Three of these close round dry food items on a robot gripper, driven only by air inside them. Datum: underside of the rigid collar, 21.5 mm from the tool axis at its flat side.

- Spigot: D waist 14 × 13 mm; barb 16 × 15 mm, 1.4 to 2.2 mm down; end 3 mm down.
- Clamping band: D bore 19.4 × 18.4 mm, from 0 to 3 mm down, pushed on from the tip.
- Collar pocket: the same D, 4 mm up, round the waist.
- At 1 bar, press 3.3 N near the tip on items 20 to 100 mm across.
- At -0.5 bar, open past a 100 mm item; vented, hang straight.
- Relief pressure: 1.2 bar.
- Vented, reach no more than 80 mm down and 28 mm outward from the datum.
- One million grips; food-safe.
- 600 a year, from one affordable mould.

Air alone must bend the finger both ways, so one side has to stretch and the other must not. The back has six folds, 8.3 mm apart, with walls of 0.9 mm, or 1.4 mm at the necks. The gripping wall is 2.4 to 4.9 mm thick and carries seven ridges, 2.5 mm high.

Food-grade silicone of 60 Shore A springs back when vented. The finger is 67 mm long, so a curl of about 64° clears a 100 mm item. On the smallest items I expect only 3.0 N.

Under vacuum the necks could fold flat and shut off the air. Pads inside the five free necks reach halfway to the gripping wall and prop them.

The sleeve is 2.1 mm thick where the band leaves 1.7 mm, so it seals itself. Above, it swells to 2.7 mm and cannot pull through.

It is moulded round a finned core, with the seam along the flanks, clear of the folds.

CAD program (CadQuery, mm):

```python
"""Finger."""

import math
import cadquery as cq

LEAD_IN = 0.4
D_WIDTH, D_DEPTH, D_CORNER = 22, 21, 1.2
BAND_H = 3
BAND_BORE = 1.3
BORE_CORNER = 2.5
POCKET_DEPTH, SLEEVE_H = 4, 3  # the finger's sleeve runs on through the band into a pocket in the collar, which leaves room for what the band displaces
WAIST, BARB = 4, 3
SPIGOT = ((-POCKET_DEPTH, WAIST), (1, WAIST), (1.4, BARB), (2.2, BARB), (BAND_H, WAIST))  # depth and inset of its waist, barb and lead
ROOT_SQUEEZE = 0.2  # between band and barb the sleeve is moulded thicker than its room, inside and outside: 19% squeeze
LIP_INSET, LIP_H, LIP_R = 0.6, 1.3, 1  # a silicone lip covers the band's lower edge, and the first fold swells against it
FINGER_W, FINGER_L, PITCH, FIRST_FOLD = 20, 67, 8.3, 10.4
CRESTS = (20.6, 20.4, 19.9, 18.9, 17.4, 15.6)
VALLEYS = (15.1, 14.9, 14.5, 13.7, 12.6, 11.2)
CREST_R, VALLEY_R = 2.4, 1.3
FLANK_START, ARCH_SHARE = 3.6, 0.52  # where the flat flanks begin, and how much of the depth behind that is arched
ROOT_CREST, ROOT_CREST_DROP, ROOT_CREST_R, ROOT_FACE = 19.3, 2.5, 2, 1.2
BLADE_FACE, BLADE_BACK, BLADE_START, BLADE_BLEND_R, BLADE_EDGE_R, TIP_R = 2.3, 7.3, 60.5, 6, 1, 1.8
RIDGES, FIRST_RIDGE, RIDGE_L, RIDGE_W, RIDGE_FLANK, RIDGE_R = 7, 9.8, 3.6, 16.5, 0.8, 0.5
GROOVE_DEPTH, GROOVE_R = 2.5, 1.5
PARTING, FLASH = 4.5, 0.3  # the mould's seam runs down each flank, along the thick face wall and clear of the folds
WALL, NECK_EXTRA, FLOOR, FLOOR_CORNER = 0.9, 0.5, 4.9, 1.5  # the bellows' wall, thicker round each neck, and where the chamber begins
PAD_W, PAD_T, PAD_SHARE, PAD_R = 5.5, 4, 0.5, 1  # a pad inside each free neck reaches halfway to the face wall, and props the neck under vacuum
FOLD_Z = [-FIRST_FOLD - k * PITCH for k in range(len(CRESTS))]
NECK_Z = [z + PITCH / 2 for z in FOLD_Z]
RIDGE_Z = [-FIRST_RIDGE - k * PITCH for k in range(RIDGES)]


def d_section(z, inset=0, corner=D_CORNER):
    """The D outline shared by collar, band, spigot and sleeve: its flat side on x = inset, its round back toward +x."""
    half, shoulder = D_WIDTH / 2 - inset, D_DEPTH - D_WIDTH / 2
    return (
        cq.Workplane("XY", origin=(0, 0, z))
        .moveTo(shoulder, half)
        .lineTo(inset + corner, half)
        .tangentArcPoint((-corner, -corner))
        .lineTo(inset, corner - half)
        .tangentArcPoint((corner, -corner))
        .lineTo(shoulder, -half)
        .threePointArc((shoulder + half, 0), (shoulder, half))
        .close()
    )


def d_stack(rows, corner=D_CORNER):
    """A solid through D sections, given as (depth, inset)."""
    wires = [d_section(-depth, inset, corner).val() for depth, inset in rows]
    return cq.Workplane(obj=cq.Solid.makeLoft(wires, True))


def folds(wall=0, neck_extra=0):
    """The circles (x, z, r) round which the finger's back runs, or its chamber one wall further in: valleys have r < 0, crests r > 0."""
    return [turn for valley, neck_z, crest, fold_z in zip(VALLEYS, NECK_Z, CRESTS, FOLD_Z)
            for turn in ((valley + VALLEY_R - neck_extra, neck_z, -VALLEY_R - wall), (crest - CREST_R, fold_z, CREST_R - wall))]


def finger_section(z, face, face_half, flank, half, back, wall=0, power=1):
    """A flat face, two round corners, two flat flanks and an arched back: an ellipse, or squarer with a power under 1."""
    shoulder = back + wall - ARCH_SHARE * (back + wall - FLANK_START)
    crown = [cq.Vector(shoulder + (back - shoulder) * math.cos(t) ** power, math.copysign(half * abs(math.sin(t)) ** power, t), z)
             for t in (k * math.pi / 8 for k in range(-3, 4))]
    rise = cq.Vector(crown[0].x - shoulder, 0, 0)
    arch = cq.Edge.makeSpline(
        [cq.Vector(shoulder, -half, z), *crown, cq.Vector(shoulder, half, z)],
        tangents=[rise, rise * -1],
        parameters=list(range(9)),
        scale=False,
    )
    corners = [cq.Edge.makeBezier([cq.Vector(face, s * face_half, z), cq.Vector(face + (flank - face) / 3, s * half, z), cq.Vector(flank, s * half, z)])
               for s in (-1, 1)]
    flanks = [cq.Edge.makeLine(cq.Vector(flank, s * half, z), cq.Vector(shoulder, s * half, z)) for s in (-1, 1)]
    front = cq.Edge.makeLine(cq.Vector(face, face_half, z), cq.Vector(face, -face_half, z))
    return cq.Wire.assembleEdges([front, corners[0], flanks[0], arch, flanks[1], corners[1]])


def bellows(turns, first, last, section):
    """A body lofted round each of the circles and straight between them. section(x, z) is its outline at a point of the back;
    first and last are the angles of the back's normal at the two ends."""
    leans = [math.atan2(z1 - z0, x1 - x0) + math.acos((r0 - r1) / math.hypot(x1 - x0, z1 - z0)) for (x0, z0, r0), (x1, z1, r1) in zip(turns, turns[1:])]
    leans = [math.radians(first), *leans, math.radians(last)]
    arcs = [[section(x + r * math.cos(t), z + r * math.sin(t)) for t in (a + (b - a) * k / 6 for k in range(7))]
            for (x, z, r), a, b in zip(turns, leans, leans[1:])]
    slopes = [[upper[-1], lower[0]] for upper, lower in zip(arcs, arcs[1:])]
    walls = [face for stretch in arcs + slopes
             for face in cq.Workplane(obj=cq.Solid.makeLoft(stretch, len(stretch) == 2)).faces("not(<Z or >Z)").vals()]
    ends = [cq.Face.makeFromWires(arcs[0][0]), cq.Face.makeFromWires(arcs[-1][-1])]
    return cq.Workplane(obj=cq.Solid.makeSolid(cq.Shell.makeShell([ends[0], *walls, ends[1]])))


def finger_skin():
    """The finger before it is hollowed: bellows back, blade, ridged face, and the lip and sleeve of its root."""
    root = (ROOT_CREST - ROOT_CREST_R, -ROOT_CREST_DROP, ROOT_CREST_R)
    blade = [(BLADE_BACK + BLADE_BLEND_R, -BLADE_START, -BLADE_BLEND_R), (BLADE_BACK - TIP_R, TIP_R - FINGER_L, TIP_R)]
    crest, foot = RIDGE_L / 2, RIDGE_L / 2 + RIDGE_FLANK
    ridges = [corner for z in RIDGE_Z for corner in ((GROOVE_DEPTH, z + foot), (0, z + crest), (0, z - crest), (GROOVE_DEPTH, z - foot))]

    def section(back, z):
        narrow = BLADE_BACK - back if z < TIP_R - FINGER_L else 0
        return finger_section(z, -RIDGE_R, RIDGE_W / 2 - narrow, FLANK_START, FINGER_W / 2 - narrow, back, power=min(1, 2 * (back - BLADE_FACE) / FINGER_W))

    outline = [(D_DEPTH, -BAND_H), (ROOT_FACE, -BAND_H), (ROOT_FACE, -BAND_H - LIP_R), (GROOVE_DEPTH, -BAND_H - LIP_H - GROOVE_R / 2), *ridges[:-1],
               (BLADE_FACE, RIDGE_Z[-1] - foot), (BLADE_FACE, -FINGER_L), (D_DEPTH, -FINGER_L)]
    side = cq.Sketch().polygon([*outline, outline[0]])
    for x, radius in ((GROOVE_DEPTH, GROOVE_R), (BLADE_FACE, BLADE_EDGE_R), (0, RIDGE_R)):
        column = cq.selectors.BoxSelector((x - 0.001, -FINGER_L - 1, -1), (x + 0.001, 0, 1))
        side = side.vertices(column).fillet(radius).reset()
    skin = bellows([root, *folds(), *blade], -10, -75, section).intersect(
        cq.Workplane("XZ").placeSketch(side).extrude(FINGER_W, both=True)
    )

    # the mould's seam, the lip, and the sleeve: a lead-in, a slip fit in the collar's pocket, and a fuller seat for the band
    seam = (
        cq.Workplane("XY", origin=(PARTING, 0, -BAND_H))
        .rect(FLASH, FINGER_W + FLASH)
        .extrude(-(FINGER_L - BAND_H - TIP_R - FLASH))
    )
    lip = d_section(-BAND_H, LIP_INSET).extrude(-LIP_H).edges("<Z").fillet(LIP_R)
    sleeve = BAND_BORE - ROOT_SQUEEZE
    root_sleeve = d_stack(
        [(-SLEEVE_H, BAND_BORE + LEAD_IN), (LEAD_IN - SLEEVE_H, BAND_BORE), (0, BAND_BORE), (LEAD_IN, sleeve), (BAND_H, sleeve)],
        BORE_CORNER + ROOT_SQUEEZE,
    )
    return skin.union(seam).union(lip).union(root_sleeve)


def neck_pad(valley, neck_z):
    """It hangs free under pressure. Under vacuum it lands on the face wall, so that the neck stays arched and the air passes on both sides"""
    crown = valley - WALL - NECK_EXTRA
    tip = crown - PAD_SHARE * (crown - FLOOR)
    return (
        cq.Workplane("YZ", origin=(tip, 0, neck_z))
        .slot2D(PAD_W, PAD_T)
        .extrude(valley + VALLEY_R - tip)
        .edges("<X")
        .fillet(PAD_R)
    )


def finger_room():
    """The air space: a chamber in each fold, joined along the face past the necks' pads, and a funnel to the stepped seat for the plug's spigot"""
    def section(back, z):
        wall = WALL + NECK_EXTRA * math.sin(math.pi * (z - FOLD_Z[0]) / PITCH) ** 2
        half = FINGER_W / 2 - wall
        return finger_section(z, FLOOR, half - FLOOR_CORNER, FLOOR + FLOOR_CORNER, half, back, wall)

    chamber = bellows(folds(WALL, NECK_EXTRA), -60, -70, section)
    seat = d_stack([*SPIGOT[:2], *((depth, inset + ROOT_SQUEEZE) for depth, inset in (SPIGOT[2], (BAND_H, BARB)))])
    funnel = cq.Solid.makeLoft([seat.faces("<Z").val().outerWire(), chamber.faces(">Z").val().outerWire()], True)
    room = chamber.union(cq.Workplane(obj=funnel)).union(seat)
    for valley, neck_z in zip(VALLEYS[1:], NECK_Z[1:]):
        room = room.cut(neck_pad(valley, neck_z))

    # the edges where the pads meet the necks
    pad_roots = []
    for valley, neck_z in zip(VALLEYS[1:], NECK_Z[1:]):
        around = cq.selectors.BoxSelector(
            (valley - WALL - NECK_EXTRA - 1, -PAD_W / 2 - 0.5, neck_z - PAD_T / 2 - 0.5),
            (valley + VALLEY_R, PAD_W / 2 + 0.5, neck_z + PAD_T / 2 + 0.5),
            boundingbox=True,
        )
        pad_roots += room.edges(around).vals()
    return room.newObject(pad_roots).fillet(PAD_R)


result = finger_skin().cut(finger_room())
```
